At the end of each stroke, trapped air leaves an actuator's cylinder through a small hole. This piece throttles it. Depths are from the cap's rear face.

- Stepped hole in the cap: 8 mm to 3.3, narrowing to 7 mm by 4.7; 7 mm down to 9; M5 x 0.5 from 9 to 15; then a 2 mm air hole whose edge lies at 18.25.
- O-ring, 4.5 x 1.5 mm, seals in the 7 mm part at every setting.
- A wire snap ring, 7.2 mm inside, lies at 0.8 to 1.6. The piece must not pass it.
- Setting: from shut to about two and a half turns open, by screwdriver, and never proud of the cap.
- Pressure: 10 bar and more during cushioning.
- 1,600 a year.

Fine control comes from a slim cone and a fine thread. The cone grows from 1.2 to 2.8 mm over 4 mm, so a turn of 0.5 mm changes its diameter in the hole by 0.2. At one and a half turns the open ring is 0.87 mm2.

It is turned from C360 brass, which cuts cleanly at this size and runs well in an aluminium thread. Cone, thread, head and collar are cut in one chucking, so the cone seats true.

The 6.9 mm head carries the O-ring in a groove 4.6 across, which squeezes it by 20 %. Its place along the needle keeps the ring inside the 7 mm bore from shut to fully open.

Behind it a 7.9 mm collar meets the snap ring at about two and a half turns, so air cannot blow the needle out. The 5.6 mm top passes inside that ring, is slotted 1 mm wide, and stays below the cap's face even then.

The model, in build123d:

```python
"""Cushion needle. z runs from its tip out toward the slot; when shut, the tip lies 20.25 mm below the cap's rear face."""

from build123d import *

SMALL_EDGE = 0.3
NEEDLE_BORE = 7
NEEDLE_MOUTH = 8
NEEDLE_TAP = dict(d=5, pitch=0.5, core=4.5, thread=15, depth=17.8)
NEEDLE_TIP_D, NEEDLE_STEM_D, NEEDLE_CONE_L = 1.2, 2.8, 4
NEEDLE_THREAD_Z, NEEDLE_HEAD_Z, NEEDLE_COLLAR_Z, NEEDLE_SHOULDER_Z, NEEDLE_L = 6, 11.6, 16.5, 17.6, 18.9
NEEDLE_HEAD_D, NEEDLE_COLLAR_D, NEEDLE_TOP_D = NEEDLE_BORE - 0.1, NEEDLE_MOUTH - 0.1, 5.6
NEEDLE_RELIEF = dict(root=4.2, z=NEEDLE_HEAD_Z - 1.3, width=1.3)
NEEDLE_GROOVE = dict(root=4.6, z=NEEDLE_HEAD_Z + 0.8, width=2)
NEEDLE_SLOT_W, NEEDLE_SLOT_DEPTH = 1, 1.2
DOWN = (Align.CENTER, Align.CENTER, Align.MAX)


def chamfered(corners):
    """An outline of (diameter, z) points; a third number chamfers that corner."""
    points = []
    for k, (d, z, *size) in enumerate(corners):
        if not size:
            points.append((d, z))
            continue
        for other in (corners[k - 1], corners[(k + 1) % len(corners)]):
            way = Vector((other[0] - d) / 2, other[1] - z).normalized() * size[0]
            points.append((d + 2 * way.X, z + way.Y))
    return points


def half_section(corners, plane=Plane.XZ):
    """Half the section of a round piece, about the plane's y axis."""
    return plane * Face(Wire.make_polygon([(d / 2, z) for d, z in chamfered(corners)]))


def ring_section(outside, inside, z, width, edge=None):
    cut = (edge,) if edge else ()
    return half_section([(inside, z, *cut), (outside, z, *cut), (outside, z + width, *cut), (inside, z + width, *cut)])


def groove_section(groove, open_to):
    section = ring_section(open_to, groove["root"], groove["z"], groove["width"])
    if "edge" in groove:
        edge, near, far = groove["edge"], groove["z"], groove["z"] + groove["width"]
        section += half_section([(open_to - 2 * edge, near), (open_to, near - edge), (open_to, far + edge), (open_to - 2 * edge, far)])
    return section.fillet_2d(groove["r"], section.vertices().sort_by(Axis.X)[:2]) if "r" in groove else section


def along(z):
    return Pos(0, 0, z)


NEEDLE_OUTSIDE = [(0, 0), (NEEDLE_TIP_D, 0), (NEEDLE_STEM_D, NEEDLE_CONE_L), (NEEDLE_STEM_D, NEEDLE_THREAD_Z), (NEEDLE_TAP["d"], NEEDLE_THREAD_Z, 0.4),
                  (NEEDLE_TAP["d"], NEEDLE_HEAD_Z), (NEEDLE_HEAD_D, NEEDLE_HEAD_Z, SMALL_EDGE), (NEEDLE_HEAD_D, NEEDLE_COLLAR_Z),
                  (NEEDLE_COLLAR_D, NEEDLE_COLLAR_Z + (NEEDLE_COLLAR_D - NEEDLE_HEAD_D) / 2), (NEEDLE_COLLAR_D, NEEDLE_SHOULDER_Z, SMALL_EDGE),
                  (NEEDLE_TOP_D, NEEDLE_SHOULDER_Z), (NEEDLE_TOP_D, NEEDLE_L, SMALL_EDGE), (0, NEEDLE_L)]

with BuildPart() as needle:
    revolve(half_section(NEEDLE_OUTSIDE), Axis.Z)
    for groove in (NEEDLE_RELIEF, NEEDLE_GROOVE):
        revolve(groove_section(groove, NEEDLE_BORE), Axis.Z, mode=Mode.SUBTRACT)
    with Locations(along(NEEDLE_L)):
        Box(NEEDLE_BORE, NEEDLE_SLOT_W, NEEDLE_SLOT_DEPTH, align=DOWN, mode=Mode.SUBTRACT)

result = needle.part
```
